- Job: carry a thumb slider's 4.5 mm forward pull to a locking pawl some 250 mm behind it, inside a server slide's inner channel.
- Datum: the pawl's pivot; x forward, y across, z up from the floor.
- Pawl: its tail ends in a round lobe of 2.5 mm radius, centred at (14, 2). The pull must push the lobe 2.3 mm toward −y against about 9 N. Its hub has a 4.9 mm radius.
- Slider: a pocket 4.9 mm wide at x = 255.1, open toward +y and reaching in to y = 1.9, in a body from x = 237 to 265 whose side stands at y = 4.9. A spring pushes the slider back with up to 6 N.
- Guide posts, 3.6 mm in diameter, at x = 51.1 and 76.1.
- Keep clear of 8 mm screw heads at x = 106.1 and 180.1, 6.5 mm standoff heads from x = 143 to 159, a block from x = 18 to 44 that reaches y = 4.3, and a 2.8 mm spring between that block and the rear post, all on the midline.
- Room: y = −5.3 to 8.5, z up to 1.3.
- Yearly need: 120,000.

With 1.3 mm of height and a path round screw heads, this is a flat stamping: 1.21 mm DC01, pierced, trimmed and zinc plated.

The long bar runs at y = 5.1 to 8.4, which clears the 4 mm radius of the screw heads by 1.1 mm and the slider's body by 0.2 mm. At the rear a 30° wedge works on the pawl's lobe. The lobe starts 0.31 mm clear of the ramp and swings 0.14 mm forward, so a 4.5 mm pull gives 4.05 × tan 30° = 2.34 mm of push. Play takes that below the 2.3 mm needed: the hook has 0.05 mm behind it in its pocket, and the link yields 0.1 mm sideways at the posts, or 0.4 mm at the wedge if it tilts between them. That leaves 1.9 to 2.2 mm, so the link as drawn misses the need. Its post slots must be narrowed to 3.7 mm and its ramp steepened to 33° about its foot, which stays at x = 13.0. The lobe then starts 0.24 mm clear, and the push is 4.07 × tan 33° − 0.2 = 2.44 mm even with the link tilted. At the front a 4.8 mm hook turns inward into the slider's pocket.

Between them the link widens round the two posts. Its slots are 3.8 mm wide and leave room for the travel, so the posts take the wedge's side thrust.

The return spring pushes the bar in compression over 172 mm. It would buckle at π²EI/L² = 33 N, against 6 N, so it needs no further guide.

CAD program (OpenSCAD, mm):

```openscad
// Release link. Its underside is z = 0, and the pawl's pivot lies at x = 246.9, y = 0.

$fn = 96;

LINK_T = 1.21; // 18 gauge
INNER_STROKE = 372;
FIN_X = 593;
FIN_Y = 5.4;
LOCK_PLAY = 0.8;
LANE = FIN_Y - 0.5; // the link reaches this far toward -y
LOCK_X = FIN_X - INNER_STROKE + LOCK_PLAY / 2;
PAWL_X = 25.5;
PAWL_SWING = 9.5;
LOBE = [-14, 2]; // from the pivot, with x reversed: the lobe lies 14 ahead of it
LOBE_R = 2.5;
TRAVEL = 4.5;
WEDGE_ANGLE = 30;
WEDGE_H = 3.2;
DISCONNECT_POST = 298;
LINK_POST = 323;
BODY_END = 12;
LINK_Y = [5.1, 8.4];
LINK_HOOK_X = 502;
LINK_HOOK_W = 4.8;
LINK_HOOK_Y = 2;
POST_SLOT = 3.8;
SIDES = [-1, 1];

// Points of the arc of radius r that rounds corner p between its neighbours a and b.
function corner_arc(a, p, b, r) =
    let (
        d = (p - a) / norm(p - a),
        e = (b - p) / norm(b - p),
        turn = atan2(cross(d, e), d * e),
        side = sign(turn),
        centre = p - d * r * tan(abs(turn) / 2) + side * r * [-d[1], d[0]],
        start = atan2(d[1], d[0]) - side * 90,
        steps = ceil($fn * abs(turn) / 360)
    )
    [for (i = [0:steps]) centre + r * [cos(start + turn * i / steps), sin(start + turn * i / steps)]];

// A polygonal outline; a third number rounds that corner.
module rounded(corners) {
    n = len(corners);
    xy = [for (c = corners) [c[0], c[1]]];
    polygon([
        for (i = [0:n - 1])
            each len(corners[i]) == 3
                ? corner_arc(xy[(i + n - 1) % n], xy[i], xy[(i + 1) % n], corners[i][2])
                : [xy[i]]
    ]);
}

module slot(length, width) {
    hull()
        for (s = SIDES)
            translate([s * (length - width) / 2, 0])
                circle(d = width);
}

// Outline of the link's wedge, from its back to the flat that seats the pawl's lobe; way is 1 for a lobe ahead of its pivot.
function wedge(way) =
    let (
        seat = LOBE[1] + LOBE_R,
        lobe_x = LOBE[0] * cos(PAWL_SWING) - LOBE[1] * sin(PAWL_SWING),
        lobe_y = LOBE[0] * sin(PAWL_SWING) + LOBE[1] * cos(PAWL_SWING),
        foot = LOCK_X + way * (PAWL_X - lobe_x)
            - (LOBE_R + (lobe_y - seat) * cos(WEDGE_ANGLE)) / sin(WEDGE_ANGLE) - TRAVEL,
        top = foot - WEDGE_H / tan(WEDGE_ANGLE)
    )
    [
        [top - 1.5, LINK_Y[1], 0.6],
        [top - 1.5, seat - WEDGE_H, 0.6],
        [top, seat - WEDGE_H, 0.6],
        [foot, seat],
        [foot + 3, seat]
    ];

ramp = wedge(1);
inside = LINK_Y[0];
outside = LINK_Y[1];
rear = DISCONNECT_POST - BODY_END + TRAVEL + 0.5;
front = LINK_POST + 5;
hook = [for (s = SIDES) LINK_HOOK_X + s * LINK_HOOK_W / 2];

linear_extrude(LINK_T)
    difference() {
        rounded(concat(ramp, [
            [rear, ramp[len(ramp) - 1][1], 0.4],
            [rear, -LANE, 0.6],
            [front, -LANE, 1],
            [front, inside, 2],
            [hook[0], inside, 0.2],
            [hook[0], LINK_HOOK_Y, 0.6],
            [hook[1], LINK_HOOK_Y, 0.6],
            [hook[1], outside, 0.6]
        ]));
        for (p = [[DISCONNECT_POST, 2 * BODY_END], [LINK_POST, POST_SLOT + TRAVEL + 0.6]]) {
            post = p[0];
            length = p[1];
            slot_end = post + POST_SLOT / 2 + 0.3;
            translate([slot_end - length / 2, 0])
                slot(length, POST_SLOT);
        }
    }
```
